A robot's right wheel hangs on a swinging arm that is also its gearbox. Datum: wheel axis, on the motor's mounting plane; x runs to the pivot, y up, z outboard.

- Axle bearings, 4 x 9 x 4: z -7.9 to -3.9 and -2.4 to 1.6. The hub's 14 mm bore turns round the first and ends at z = -3.6.
- Wheel: 54 mm tyre, z -14.6 to -0.6, on a cup 42 mm wide inside that opens toward the case.
- Gear pins, 2 mm, from z = -0.8 at x = 17.4 and 34.8. Gears, 28.5 mm across, start at z = 5.9 and 2.0 and end by 13.7. A third, as wide, sits on the axle from z = 10 to 13.7.
- Motor: x = 52.2, inboard; can 24.4, boss 6.4, two M3 x 4 screws at y = ±8.5 entering at most 2 mm.
- Pivot: 27.5 mm saddle, z -17.8 to -16, running dry.
- Spring: 16 N toward the wheel at (53.5, 20.6, 8.5).
- Drop stop at (51.4, 23), z 0.3 to 3.6; switch lever at z = -7.6.
- Cover at z = 14.1, screws 2.2 mm.
- Wheel load 21 N at z = -7.6, held by an upper stop at (5, 17); hair and dust. 50,000 yearly.

One moulding holds bearings, gear pins and motor, so the 17.4 mm gear centres depend on one tool. Acetal lets the pivot turn dry in its saddle.

The case is a tray with a 1.6 mm floor, open outboard for the gears. On its inboard side a sleeve takes the motor and ends in a 27.2 mm journal, so the motor sits on the pivot and hardly moves. The wall under its screw heads is 2.2 mm, which leaves 1.8 mm of thread in the can.

The bearing boss is 12.6 mm across, 0.7 mm clear of the hub all round, a narrow path for hair. The wheel's load line is 1.7 mm beyond the nearer bearing's middle, which therefore carries 21 x 7.2 / 5.5 = 27 N.

Bosses take the pins 6.5 mm deep at x = 17.4 and 2.6 mm at 34.8; past the lead-ins they grip over at most 6.1 and 2.2 mm. A blade above the pivot meets both drop stop and switch, and carries a 4 mm post for the spring. Three bosses take the cover's screws.

The model, in build123d:

```python
"""Right gear case."""

import math
from build123d import *

WALL, THIN, LEAD_IN = 2.0, 1.6, 0.3
DRAFT, CASE_DRAFT, FINE_DRAFT = 1.0, 0.7, 0.5  # degrees; the second on gear cases, the fine one on tall walls, ribs and bores
THIN_COVE = 0.7
SMALL = dict(d=2.2, length=6.5, head=4.2, high=1.8, pilot=1.75, clear=2.5, boss=4.6)  # thread-forming screw 2.2 x 6.5
BEARING_D = 9
BEARING_W = 4
PIN_D = 2
MODULE = 0.6
PINION_TEETH = 12
WHEEL_TEETH = 46
STAGE = MODULE * (PINION_TEETH + WHEEL_TEETH) / 2
MOTOR_D = 24.4
MOTOR_BOSS_D = 6.4
MOTOR_SCREWS = (-8.5, 8.5)
MOTOR_SCREW = dict(d=3, length=4, head=5.6, high=2.4, clear=3.2)  # ISO 7045 M3 x 4 with a locking patch
MOTOR_SEAT = 2.2
ARM_X = 115.6
ARM_L = 3 * STAGE
CASE_U, CASE_V, CASE_H = (-21.5, 59), 17, 14.1
CASE_SCREWS = [(-17.9, 0), (46, 13.4), (46, -13.4)]
CLUSTER_Z = (2.0, 5.9)
GEAR_PIN_Z = -0.8
AXLE_BEARINGS_Z = (-7.9, -2.4)
SLEEVE_R = 14.4
JOURNAL_R = 13.6
WELL_X = (99.6, 134.2)
BLADE_U = (51.4, 55.6)
BLADE_V = 23
HOOK_AT = (53.5, 20.6, 8.5)
HOOK_D = 4
WAYS = {"x": Vector(1, 0, 0), "y": Vector(0, 1, 0), "z": Vector(0, 0, 1)}
FRAMES = {"x": Plane.YZ, "y": Plane.XZ, "z": Plane.XY}


def outline(corners):
    """A face through corners (u, v), or (u, v, radius) where one is rounded."""
    with BuildSketch() as sketch:
        Polygon(*[corner[:2] for corner in corners], align=None)
        for u, v, *radius in corners:
            if radius:
                fillet(sketch.vertices().sort_by_distance((u, v, 0))[0], radius[0])
    return sketch.face()


def oblong(u, v, r=0):
    """A rectangle between two values of u and of v."""
    (u0, u1), (v0, v1) = sorted(u), sorted(v)
    with BuildSketch() as sketch:
        with Locations(((u0 + u1) / 2, (v0 + v1) / 2)):
            RectangleRounded(u1 - u0, v1 - v0, r) if r else Rectangle(u1 - u0, v1 - v0)
    return sketch.face()


def disc(at, d):
    return Pos(*at[:2]) * Face(Wire.make_circle(d / 2))


def drafted(face, span, draft=DRAFT, along="z"):
    """A face extruded from span[0] to span[1]; it shrinks on the way by the draft."""
    way = WAYS[along]
    solid = Solid.extrude(Pos(way * span[0]) * (FRAMES[along] * face), way * (span[1] - span[0]))
    sides = [side for side in solid.faces() if abs(side.normal_at().dot(way)) < 1e-6]
    return solid.draft(sides, Plane(way * span[0], z_dir=way * (span[1] - span[0])), draft) if draft else solid


def block(x, y, z, draft=DRAFT, r=0, along="z"):
    """A drafted block; along its pull the first value is its root."""
    u, v, span = {"x": (y, z, x), "y": (x, z, y), "z": (x, y, z)}[along]
    return drafted(oblong(u, v, r), span, draft, along)


def post(at, d, span, draft=FINE_DRAFT, along="z"):
    """A drafted round post or bore, d across at span[0]."""
    return drafted(disc(at, d), span, draft, along)


def tub(face, span, draft, r, along="z"):
    """A drafted solid, or the room in one, whose edges are rounded at span[1]."""
    solid = drafted(face, span, draft, along)
    end = solid.faces().sort_by(Axis((0, 0, 0), WAYS[along] * (span[1] - span[0])))[-1]
    return solid.fillet(r, end.edges())


def boss(at, mouth, root, screw, along="z"):
    """A screw boss from its mouth to its root."""
    return post(at, screw["boss"], (mouth, root), -FINE_DRAFT, along)


def seat(at, d, span, draft=0, along="z"):
    """A bore with a lead-in at span[0]."""
    mouth, end = span
    return post(at, d, span, draft, along).fuse(post(at, d + 2 * LEAD_IN, (mouth, mouth + math.copysign(LEAD_IN + 0.2, end - mouth)), 40, along))


def pilot(at, mouth, way, screw, grip=1.0, along="z"):
    """The pilot hole of a screw that has passed through grip mm; way is +1 or -1."""
    return seat(at, screw["pilot"], (mouth, mouth + way * (screw["length"] - grip + 0.8)), FINE_DRAFT, along)


def case_plan(inset=0.0):
    front, back, v = CASE_U[0] + inset, CASE_U[1] - inset, CASE_V - inset
    return outline([(front, -v, 16 - inset), (back, -v, 8 - inset), (back, v, 8 - inset), (front, v, 16 - inset)])


pivot, sleeve_end = (ARM_L, 0), WELL_X[0] + 0.2 - ARM_X
outer_seat, inner_seat = AXLE_BEARINGS_Z
with BuildPart() as case:
    add([drafted(case_plan(), (0, CASE_H), CASE_DRAFT), post(pivot, 2 * SLEEVE_R, (0, THIN), CASE_DRAFT), post(pivot, 2 * SLEEVE_R, (0, sleeve_end), CASE_DRAFT),
         post(pivot, 2 * JOURNAL_R, (sleeve_end, sleeve_end - 2.4), CASE_DRAFT), post((0, 0), BEARING_D + 3.6, (0, outer_seat)),
         post((STAGE, 0), 5, (0, -WALL)), post((2 * STAGE + 0.5, 0), 6.4, (0, -WALL)),
         block(BLADE_U, (13, BLADE_V), (0, HOOK_AT[2] - 2.5), FINE_DRAFT), block(BLADE_U, (13, BLADE_V), (0, sleeve_end + 1.4), FINE_DRAFT),
         post(HOOK_AT, HOOK_D, (HOOK_AT[2] - 2.5, HOOK_AT[2] + 3))])
    add(tub(case_plan(THIN - 0.1), (CASE_H, THIN), CASE_DRAFT, THIN_COVE), mode=Mode.SUBTRACT)
    add([*[boss(at, CASE_H, THIN, SMALL) for at in CASE_SCREWS],
         post((STAGE, 0), 5.2, (THIN, CLUSTER_Z[1] - 0.2)), post((2 * STAGE, 0), 5.2, (THIN, CLUSTER_Z[0] - 0.2)),
         *[post((ARM_L, v), 6, (THIN, MOTOR_SEAT)) for v in MOTOR_SCREWS]])
    add([post(pivot, MOTOR_D + 0.1, (0, sleeve_end - 3), -CASE_DRAFT), seat(pivot, MOTOR_BOSS_D + 0.1, (0, THIN)),
         *[post((ARM_L, v), MOTOR_SCREW["clear"], (0, MOTOR_SEAT), 0) for v in MOTOR_SCREWS], *[pilot(at, CASE_H, -1, SMALL, WALL) for at in CASE_SCREWS],
         *[seat((0, 0), BEARING_D - 0.04, span) for span in ((outer_seat, outer_seat + BEARING_W), (inner_seat + BEARING_W, inner_seat))],
         post((0, 0), BEARING_D - 1.4, (outer_seat, inner_seat), 0), *[seat((k * STAGE, 0), PIN_D - 0.04, (z - 0.2, GEAR_PIN_Z)) for k, z in zip((2, 1), CLUSTER_Z)]], mode=Mode.SUBTRACT)

result = case.part
```
